Where a hand-woven chair seat or back has a corner, the ends of several cane strands, 2.5 mm wide and about 0.8 mm thick, finish in one 5 mm hole. Something has to wedge them there for good, against a pull of up to about 70 N. The holes go right through, 18 mm deep in the back and 22 mm in the seat, and one part should serve both. It is pushed in from the hidden side, must end flush there, and may not reach the face that the sitter sees, where a binder covers the hole. With eight corners in a chair, that makes 2,400 a year.

The peg must fill what the cane leaves free. At 2.9 mm across it keeps about 1 mm all round in the 5 mm hole, so strands 0.8 mm thick are squeezed wherever they overlap.

A length of 15 mm suits both depths. Flush with the hidden face, it ends 3 mm below the visible one in the back and 7 mm below it in the seat, so the binder lies flat.

It is sawn from maple dowel rod, straight and without a head, because at this number any shaping would cost more than the wood. It stays bare: glue takes on raw wood, and the rough surface grips the cane better than varnish would.

The model, in CadQuery:

```python
"""Cane peg."""

import cadquery as cq

PLAY = 0.1
PEG_D, PEG_L = 3, 15  # wedges the cane's ends in a corner hole

result = cq.Workplane("XY").circle((PEG_D - PLAY) / 2).extrude(-PEG_L)
```
